A take-apart toy robot needs the front half of its torso. Heights are from the torso's underside, x and y from its upright axis, y to the back.

- It meets a back half at y = 0; together they trap four inserts.
- Four tapping screws 2.6 x 8 from the back join the halves: at x = ±20.4, height 79, where the back's wells reach forward to y = -8, and at x = ±17, height 13, where they end at y = 0.
- Waist socket: tube 18 across, flange 26 x 13 x 1.4, centred at height 2.3.
- The torso turns on the base's flat seat, 22 across, at height -0.2.
- Neck post: 23.9 across where it leaves the top at 87; flange 29 x 26 x 1.4, centred at 84.7.
- Two shoulder mounts, 16 across, at height 73.5. Each has a waist 15.8 square and 2.1 long at x = ±28.4, between two rims 19.6 across. The arms start at x = ±42.2.
- Two gear bushes seat at y = -35, at (x -16, height 55.7) and (10, 25.3). Each has a 16.4 cup, 4 deep. Bolts (thread 10 x 3, root 8) clamp them, with collars 5.4 further forward.
- Loads: 70 N on a bolt, 100 N down on the post.
- Light; no unscrewing cores.

Weight matters this high up, so the ABS skin is only 1.5 mm. Along the seam it thickens to 2.1 mm, or the lip and its rebate would be too thin to mould well.

Ribs square to the seam hold the inserts. A 1.8 mm rib drops into each shoulder mount's square waist and stops it both sliding and turning. Pairs of 1.2 mm ribs, slotted for the flanges, hold the neck post and waist socket. With 100 N on the post, each half rib takes 25 N about 6.5 mm out, on a section 1.2 by 8.9 mm: some 10 MPa.

The bushes need firm seats well ahead of the curved chest, so two 16 mm bosses run out to them. Each holds a single ridge of 0.9 turn, formed between two straight pins, and a bore that guides the bolt over 10 mm. Everything then draws along one straight pull. Four bosses inside take screws from the back.

CAD program (CadQuery, mm):

```python
"""Torso front."""

import math
import cadquery as cq

wall = 2
skin, seam_wall = 1.5, 2.1  # the wall of head and torso, thin to keep the weight low; and along their seams
draft = 1  # degrees
fine_draft = 0.7  # degrees, in bores and on the ends of shells
lead_in = 0.4
edge_round = 0.6
rib = 1.2
lip_height, lip_play = 1.5, 0.15  # step joint between two half shells
reach = 300  # longer than any piece
thread_d = 10
pitch = 3
crest_width, flank_slope = 0.6, 0.5
boss_d = 16
bore_d = 10.6
socket_crest_d, socket_crest_width = 8.5, 1.2
flank_play = 0.02  # a driven bolt bears on this flank
ridge_depth, ridge_turns = 6, 0.9  # each socket has one open turn of thread in its mouth, so that its two core pins draw out straight
socket_depth, socket_tube_d, socket_room_d = 12, 15.2, 13  # a front socket's tube guides the bolt; behind it the hole widens
mount_d = 16
end_float = 0.4
trap_play, trap_flange = 0.1, 1.4  # on each side of a trapped piece, and the thickness of its flanges
spool_flats = 15.8
spool_rib = 1.8
tongue_root = 22
waist_socket_d = 18
waist_flange, waist_rib = (26, 13), (11, 7.5)  # width and depth; x and height of the two ribs that hold it down
thrust_d = 22
thrust_pad = 0.2
pilot_d = 2.1
screw_boss_d = 5.4
spigot_height = 1
boss_reach = 44
waist_z = 64
torso_height = 87
torso_ratio = 0.64  # depth to width
torso_outline = [(17.5, -1), (23.1, 4.7), (26.4, 9.2), (31.4, 18), (34.7, 27), (37.9, 40.4), (40.5, 62.7), (41.3, 88)]
shoulder_x, shoulder_z = 42.2, 73.5
gear_centres, gear_line = 40, math.radians(130.5)  # distance, and angle of the line from the lower gear to the upper
lower_gear_at = (10, 25.3)
upper_gear_at = (lower_gear_at[0] + gear_centres * math.cos(gear_line), lower_gear_at[1] + gear_centres * math.sin(gear_line))
chest_y = -35
chest_blend = 1
chest_bolt_angles = (-10, -23)
post_top = 123.5
torso_rib_z, torso_rib_height = 40, 3.5
neck_flange, neck_rib = (29, 26), (13.3, 12)  # width and depth; x and height of the two ribs under the torso's top that carry it
shoulder_rib_x, shoulder_rib_z = 28.4, 61  # the rib that holds a shoulder mount runs down from the top
torso_screws = [(20.4, -8, 79, 12.4, 90), (17, 0, 13, 11.8, -30)]  # x each side, y of the joint, z, depth of the pilot, angle of the rib; the upper pair closes the seam between neck and shoulders
head_z = 151.4
crown_d = 23.4
crown_seat = waist_z + post_top - end_float - head_z
neck_play = 0.4
hub_width = 11
journal_length = hub_width + end_float
bush_flange = 1.6
bush_ring_height = 1.4
bush_length = bush_flange + wall + end_float + bush_ring_height


def slope(angle):
    return math.tan(math.radians(angle))


def turned(points):
    """A body of revolution about Z through points (radius, z)."""
    return cq.Workplane("XZ").polyline(points).close().revolve(360, (0, 0, 0), (0, 1, 0))


def pin(d, z0, z1, angle=draft):
    """A drafted round about Z: d across at z0, and wider by the angle toward z1."""
    return turned([(0, z0), (d / 2, z0), (d / 2 + abs(z1 - z0) * slope(angle), z1), (0, z1)])


def facing_front(body, x, y, z, angle=0):
    """The body at a place whose Z points to the front."""
    return body.rotate((0, 0, 0), (0, 0, 1), angle).rotate((0, 0, 0), (1, 0, 0), 90).translate((x, y, z))


def oval(half_width, half_depth, z):
    """A closed oval that starts at the back."""

    def point(k):
        t = math.pi / 2 + 2 * math.pi * k / 16
        return cq.Vector(half_width * math.cos(t), half_depth * math.sin(t), z)

    ways = [(point(k + 0.01) - point(k - 0.01)) * 50 for k in range(16)]
    line = cq.Edge.makeSpline([point(k) for k in range(16)], ways, periodic=True, parameters=list(range(17)), scale=False)
    return cq.Wire.assembleEdges([line])


def oval_loft(outline, ratio, inset=0, count=14):
    """Ovals lofted through an outline of (half width, z), ratio as deep as wide, and inset under that skin."""
    curve = cq.Edge.makeSpline([cq.Vector(*point) for point in outline])
    ovals = []
    for k in range(count):
        point, way = curve.positionAt(k / (count - 1)), curve.tangentAt(k / (count - 1))
        ovals.append(oval(point.x - inset * way.y, point.x * ratio - inset * way.y, point.y + inset * way.x))
    return cq.Workplane(obj=cq.Solid.makeLoft(ovals))


def drafted_slab(z0, z1):
    """All between two heights, from a little behind the seam to the front, whose faces lean in toward the front."""
    front, back = -reach / 4, 5
    lean = slope(fine_draft)
    return (
        cq.Workplane("YZ", origin=(-reach / 2, 0, 0))
        .polyline([(front, z0 - front * lean), (back, z0 - back * lean), (back, z1 + back * lean), (front, z1 + front * lean)])
        .close()
        .extrude(reach)
    )


def seam_block(width, height, depth, more):
    """A block across the seam, depth to each side of it, and larger by more at both ends."""
    return (
        cq.Workplane("XZ", origin=(0, depth, 0))
        .rect(width + more, height + more)
        .workplane(offset=depth)
        .rect(width, height)
        .workplane(offset=depth)
        .rect(width + more, height + more)
        .loft(ruled=True)
    )


def seam_rib(width, height):
    """A rib that stands square to the seam, and thickens toward the wall."""
    return seam_block(width, height, boss_reach, 2 * boss_reach * slope(fine_draft))


def seam_rib_pair(width, height, x, z):
    web = seam_rib(width, height)
    return web.translate((-x, 0, z)).union(web.translate((x, 0, z)))


def seam_flange(width, depth, thickness):
    """A flat flange across the seam, which thins toward front and back."""
    return seam_block(width, thickness, depth / 2, -depth * slope(fine_draft))


def torso_body(inset=0, ratio=torso_ratio):
    """The torso's front, with a little more behind the seam for the lip."""
    body = oval_loft(torso_outline, ratio, inset).intersect(drafted_slab(inset, torso_height - inset))
    if not inset:
        body = body.edges().filter(lambda edge: edge.BoundingBox().ylen > wall > edge.BoundingBox().zlen).fillet(edge_round)
    return body


def neck_tube_bore(z):
    """The radius inside the head's tube, z above the underside of the head."""
    return crown_d / 2 + (crown_seat - z) * slope(fine_draft)


def trap_ribs(ribs, flange, wall_z, flange_z):
    """Two ribs on the torso's top or bottom, slotted for a flange that lies against it."""
    (x, height), relief = ribs, math.copysign(0.4, wall_z - flange_z)
    slot = seam_flange(flange[0] + 2, flange[1] + 2 * trap_play, trap_flange + 2 * trap_play + abs(relief))
    return seam_rib_pair(rib, 2 * height, x, wall_z).cut(slot.translate((0, 0, flange_z + relief / 2)))


waist_flange_z = skin + trap_play + trap_flange / 2
torso_lip = (7, shoulder_z - 10)
neck_foot = neck_tube_bore(waist_z + torso_height - head_z) - neck_play / 2  # its radius
neck_flange_z = torso_height - skin - trap_play - trap_flange / 2
mid_skin = torso_body(skin / 2)

# The ribs in the seam that trap the shoulder mounts, the neck post and the waist's socket
ribs = (
    seam_rib_pair(spool_rib, 2 * (torso_height - shoulder_rib_z), shoulder_rib_x, torso_height)
    .cut(seam_flange(reach / 3, spool_flats + 2 * trap_play, spool_flats + 3 * trap_play).translate((0, 0, shoulder_z)))
    .union(trap_ribs(neck_rib, neck_flange, torso_height, neck_flange_z))
    .union(trap_ribs(waist_rib, waist_flange, 0, waist_flange_z))
    .union(seam_rib(reach / 3, rib).translate((0, 0, torso_rib_z)).cut(torso_body(skin + torso_rib_height)))
    .intersect(mid_skin)
)

# What thickens a thin shell along its seam, so that lip and rebate both have a wall; it runs a little past both heights of its span
bead_span = (torso_lip[0], shoulder_z + mount_d / 2 + 1)
bead = (
    cq.Workplane(origin=(0, 0, sum(bead_span) / 2))
    .box(reach, 14, bead_span[1] - bead_span[0] + 2)
    .intersect(mid_skin)
    .cut(torso_body(seam_wall, 1.2))
)

# The shell, with the holes and ribs in its seam
torso = (
    torso_body()
    .union(pin(thrust_d, -thrust_pad, skin / 2, 0))
    .cut(torso_body(skin))
    .union(bead)
    .union(ribs)
)
for side in (-1, 1):
    mount = pin(mount_d + 2 * trap_play, -tongue_root, 0, 0).rotate((0, 0, 0), (0, 1, 0), side * 90)
    torso = torso.cut(mount.translate((side * (shoulder_x + journal_length), 0, shoulder_z)))
torso = torso.cut(pin(2 * (neck_foot + trap_play), torso_height - 2 * skin, torso_height + 1, 0))
torso = torso.cut(pin(waist_socket_d + 2 * trap_play, -1, 2 * skin, 0))

# The front half, with its lip between the heights of torso_lip
lip = (
    cq.Workplane(origin=(0, 0, sum(torso_lip) / 2))
    .box(reach, 2 * lip_height, torso_lip[1] - torso_lip[0])
    .intersect(torso_body(seam_wall / 2 + lip_play / 2))
    .union(cq.Workplane(origin=(0, -reach / 2, 0)).box(reach, reach, reach))
)
shell = torso.intersect(lip)

socket_lift = (crest_width + socket_crest_width) / 2 + flank_slope * (thread_d - socket_crest_d) / 2 + flank_play


def socket_thread(face):
    """The ridge inside a socket, in the place of its bolt; face is the socket's mouth, measured from the bolt's seat."""
    inner, outer = socket_crest_d / 2, bore_d / 2 + 0.4
    crest, foot = socket_crest_width / 2, socket_crest_width / 2 + flank_slope * (outer - inner)
    start = (face - ridge_depth) / pitch
    return (
        cq.Workplane("XZ")
        .polyline([(inner, socket_lift - crest), (outer, socket_lift - foot), (outer, socket_lift + foot), (inner, socket_lift + crest)])
        .close()
        .sweep(cq.Workplane(obj=cq.Wire.makeHelix(pitch, pitch * ridge_turns, thread_d / 2)), isFrenet=True)
        .rotate((0, 0, 0), (0, 0, 1), start * 360)
        .translate((0, 0, start * pitch))
    )


# Sockets moulded along the pull: each has its boss, its tube inside, and its turn of thread
seam, face = chest_y - bush_length, -bush_length
mouth, room, end = bore_d / 2, socket_room_d / 2, face - socket_depth
socket_boss = pin(boss_d, face, seam + 1)
socket_tube = pin(socket_tube_d, end, face - 1)
socket_hole = turned([
    (0, face + 1),
    (mouth + lead_in + 1, face + 1),
    (mouth + 0.04, face - lead_in),
    (mouth, face - ridge_depth / 2),
    (mouth + 0.1, end + 2),
    (room, end + 1),
    (room + (end - seam) * slope(draft), seam - 2),
    (0, seam - 2),
]).cut(socket_thread(face))

for (x, z), angle in zip((upper_gear_at, lower_gear_at), chest_bolt_angles):
    seat, around = (x, seam, z, angle), boss_d / 2 + 2
    foot_of_boss = cq.selectors.BoxSelector((x - around, chest_y + 1, z - around), (x + around, 0, z + around), boundingbox=True)
    shell = (
        shell.union(facing_front(socket_boss, *seat).cut(mid_skin))
        .edges(foot_of_boss)
        .fillet(chest_blend)
        .union(facing_front(socket_tube, *seat))
        .cut(facing_front(socket_hole, *seat))
    )


def boss_rib(start, end):
    """The rib from a screw boss to the shell's side or top, along X; it thickens toward its end."""
    foot = rib / 2 + abs(end - start) * slope(fine_draft)
    return cq.Workplane("YZ").polyline([(-rib / 2, start), (rib / 2, start), (foot, end), (-foot, end)]).close().extrude(14)


# The front half's screw bosses; their tips locate in the back half's wells
screw_boss = pin(screw_boss_d, -spigot_height, boss_reach, fine_draft).union(boss_rib(lip_height + 1, boss_reach))
for x, y, z, depth, angle in torso_screws:
    pilot = turned([
        (0, -spigot_height),
        (pilot_d / 2 + lead_in, -spigot_height),
        (pilot_d / 2, lead_in - spigot_height),
        (pilot_d / 2 - depth * slope(fine_draft), depth),
        (0, depth),
    ])
    for place in ((-x, y, z, 180 - angle), (x, y, z, angle)):
        shell = shell.union(facing_front(screw_boss, *place).intersect(mid_skin)).cut(facing_front(pilot, *place))

result = shell
```
